Please design the cover that holds the main bearing in a motor housing. Measure from the housing's front face, forwards positive. The bearing's outer ring is 120 mm across and ends at -2 mm, in a bore of 120.02; behind it the housing has a shoulder of 111 mm bore. The ring must be clamped firmly even if it is 0.15 mm under width. A tilting moment of 78 N m passes through it.

The housing is 140 mm square, with eight M4 threads at (±40, ±57) and (±57, ±40). Its four mounting screws, M6 at (±62.5, ±62.5), sit far back and are reached from the front. Grooves 4 mm wide and 6 deep run along each side at ±31 and ±40, and the cover should continue them. A 110 mm turntable spins through the middle, from 0 forwards; keep dust out around it. Stay below +15 mm. One a year, indoors.

The cover must press on the ring and nothing else. A turned spigot of 119.97 mm enters the housing's bore and meets the ring, while the flange stays 0.3 mm clear of the housing. A ring 0.15 mm under width is therefore still clamped. The spigot's 111 mm bore matches the shoulder behind, so both sides of the ring are held over the same width.

The same bore leaves 0.5 mm all round the 110 mm turntable. A raised rim lengthens this gap to 9 mm, which keeps dust out without a rubbing seal.

The 78 N m adds at most 4M/(nD) = 280 N to one of the eight M4 screws, whose heads are sunk 4.2 mm.

It is milled from 6061-T6 plate, with the ring turned, then anodised black. The corners are cut away beyond 47 mm so that a key reaches the mounting screws, and the side grooves carry on from the housing.

CAD program (build123d, mm):

```python
"""Front cover. z runs forwards from the housing's back: its front face, the brief's 0, lies at z = 117."""

from dataclasses import dataclass
from math import hypot, radians, tan
from build123d import *

LEAD = 0.5  # lead-in chamfer of pilots and seats
SLIP = 0.03
PITCH = {2.5: 0.45, 3: 0.5, 4: 0.7, 5: 0.8, 6: 1, 8: 1.25, 10: 1.5}  # ISO coarse threads
CORE = {2.5: 2.05, 3: 2.5, 4: 3.3, 5: 4.2, 6: 5, 10: 8.5}  # tap drills
POINT = 118  # drill point
REAM_STOCK, REAM_ROOM = 0.2, 1  # a reamed hole is drilled so much smaller and deeper
CASE_W = 140
CASE_L = 117
NOTCH_AT, NOTCH_R = 47, 12  # the corner flutes
GROOVE_AT, GROOVE_W, GROOVE_DEPTH = (31, 40), 4, 6
COVER_BOLT = (40, 57)
BEARING_D = 120
BEARING_B = 16
BEARING_AT = 99
SHOULDER_D = 111  # housing and front cover clamp the split outer ring between equal shoulders
NIP = 0.3  # cover and table bear on the bearing's rings alone, even on rings 0.15 under width
BEARING_END = BEARING_AT + BEARING_B
FRONT_AT, FRONT_END, RIM_D, RIM_T = CASE_L + NIP, 125, 130, 2
UP = (Align.CENTER, Align.CENTER, Align.MIN)


def corners(x, y):
    return [(x, y), (-x, y), (-x, -y), (x, -y)]


def level(spots, z):
    return [(x, y, z) for x, y in spots]


@dataclass
class Holes:
    """Like holes: their mouths, the way into the metal, and whether they are drilled, flat-bottomed, tapped or reamed."""
    mouths: list
    way: tuple
    d: float
    depth: float
    kind: str = "drilled"
    through: bool = False

    @property
    def drill_d(self):
        return CORE[self.d] if self.kind == "tapped" else self.d - REAM_STOCK * (self.kind == "reamed")

    @property
    def drill_depth(self):
        return self.depth + (3 * PITCH[self.d] if self.kind == "tapped" else REAM_ROOM * (self.kind == "reamed"))

    @property
    def point(self):
        return 0 if self.kind == "flat" else self.drill_d / 2 / tan(radians(POINT / 2))


def drill(*sets):
    """Cuts sets of holes in the piece that is being built."""
    for holes in sets:
        with Locations(*[Plane(mouth, z_dir=holes.way) for mouth in holes.mouths]):
            Cylinder(holes.d / 2, holes.depth, align=UP, mode=Mode.SUBTRACT)
            if holes.point and not holes.through:
                Cylinder(holes.drill_d / 2, holes.drill_depth, align=UP, mode=Mode.SUBTRACT)
                with Locations((0, 0, holes.drill_depth)):
                    Cone(holes.drill_d / 2, 0, holes.point, align=UP, mode=Mode.SUBTRACT)


def bevelled(outline):
    """The points of an outline (r, z) or (r, z, chamfer), with the chamfers cut."""
    points = []
    for before, here, after in zip(outline[-1:] + outline, outline, outline[1:] + outline[:1]):
        for other in (before, after) if len(here) == 3 else (None,):
            share = here[2] / hypot(other[0] - here[0], other[1] - here[1]) if other else 0
            points.append(tuple(here[i] + (other[i] - here[i]) * share if other else here[i] for i in (0, 1)))
    return points


def half_section(outline, plane=Plane.XZ):
    with BuildSketch(plane) as section:
        with BuildLine():
            Polyline(*bevelled(outline), close=True)
        make_face()
    return section.sketch


NZ = (0, 0, -1)
COVER_BOLTS = corners(*COVER_BOLT) + corners(*COVER_BOLT[::-1])
GROOVES = [side * at for at in GROOVE_AT for side in (-1, 1)]


def flutes(z):
    with BuildSketch(Plane.XY.offset(z)) as sketch:
        with Locations(*corners(NOTCH_AT + CASE_W / 4, NOTCH_AT + CASE_W / 4)):
            RectangleRounded(CASE_W / 2, CASE_W / 2, NOTCH_R)
    return sketch.sketch


def grooves(z):
    with BuildSketch(Plane.XY.offset(z)) as sketch:
        with PolarLocations(CASE_W / 2, 4):
            with Locations(*[(0, at) for at in GROOVES]):
                SlotOverall(2 * GROOVE_DEPTH, GROOVE_W)
    return sketch.sketch


FRONT_HOLES = Holes(level(COVER_BOLTS, FRONT_END), NZ, 4.5, FRONT_END - FRONT_AT, through=True)
FRONT_SINKS = Holes(FRONT_HOLES.mouths, NZ, 7.5, 4.2, "flat")
FRONT_SECTION = [(SHOULDER_D / 2, BEARING_END), ((BEARING_D - SLIP) / 2, BEARING_END, LEAD), ((BEARING_D - SLIP) / 2, FRONT_AT), (RIM_D / 2, FRONT_AT), (RIM_D / 2, FRONT_END + RIM_T, LEAD), (SHOULDER_D / 2, FRONT_END + RIM_T, LEAD)]

with BuildPart() as cover:
    with BuildSketch(Plane.XY.offset(FRONT_AT)):
        Rectangle(CASE_W, CASE_W)
        Circle(BEARING_D / 2, mode=Mode.SUBTRACT)
    extrude(amount=FRONT_END - FRONT_AT)
    extrude(flutes(FRONT_AT), amount=FRONT_END, mode=Mode.SUBTRACT)
    extrude(grooves(FRONT_AT), amount=FRONT_END, mode=Mode.SUBTRACT)
    revolve(half_section(FRONT_SECTION), Axis.Z)
    drill(FRONT_HOLES, FRONT_SINKS)

result = cover.part
```
